The camera head of a robot tilts on a cross shaft. At each end of the shaft, a bearing sits in a fixed cheek and a block carries the head. The two must be kept apart, or the head would wander sideways and rub.

- Shaft: 14.98 mm across.
- Bearing: a 6002. Its face is flush with the cheek. Its inner ring is 15 mm in the bore and about 20.4 mm outside; everything beyond that stands still.
- Block: a flat face, 10 mm from the bearing. It turns with the shaft.
- Load: up to 100 N along the shaft, when someone pushes the head sideways.
- The place is covered but can be damp, and is not greased again.
- There are two in each head, so 120 a year.

Only the inner ring, the shaft and the block turn, so the spacer must touch the inner ring and nothing else of the bearing. That sets its outside at 20 mm, just within the ring's 20.4 mm. It then turns with its neighbours, and nothing rubs or wears.

The length is 9.9 mm in a gap of 10 mm. The 0.1 mm lets the head go together without loading the bearings sideways, and the head can't wander further than that play at each end.

The bore is 15.2 mm, which slides easily over the shaft. It needs no fit, since only the end faces work. They offer 133 mm², so 100 N presses with less than 1 MPa.

It is drilled, bored and parted from 303 bar, then faced to length. This steel cuts well and needs no coating in a damp place.

CAD program (FreeCAD, mm):

```python
"""Tilt sleeve."""

import FreeCAD as App
import Part
from FreeCAD import Vector

TILT_BEARING = (15, 32, 9)
YOKE_X = 62
YOKE_T = 12
TRUNNION_X = 84

TILT_SLEEVE_L, TILT_SLEEVE_BORE = TRUNNION_X - YOKE_X - YOKE_T - 0.1, TILT_BEARING[0] + 0.2


def make_tilt_sleeve():
    sleeve = Part.makeCylinder(20 / 2, TILT_SLEEVE_L)
    bore = Part.makeCylinder(TILT_SLEEVE_BORE / 2, TILT_SLEEVE_L)
    return sleeve.cut(bore)


result = make_tilt_sleeve()
Part.show(result)
```
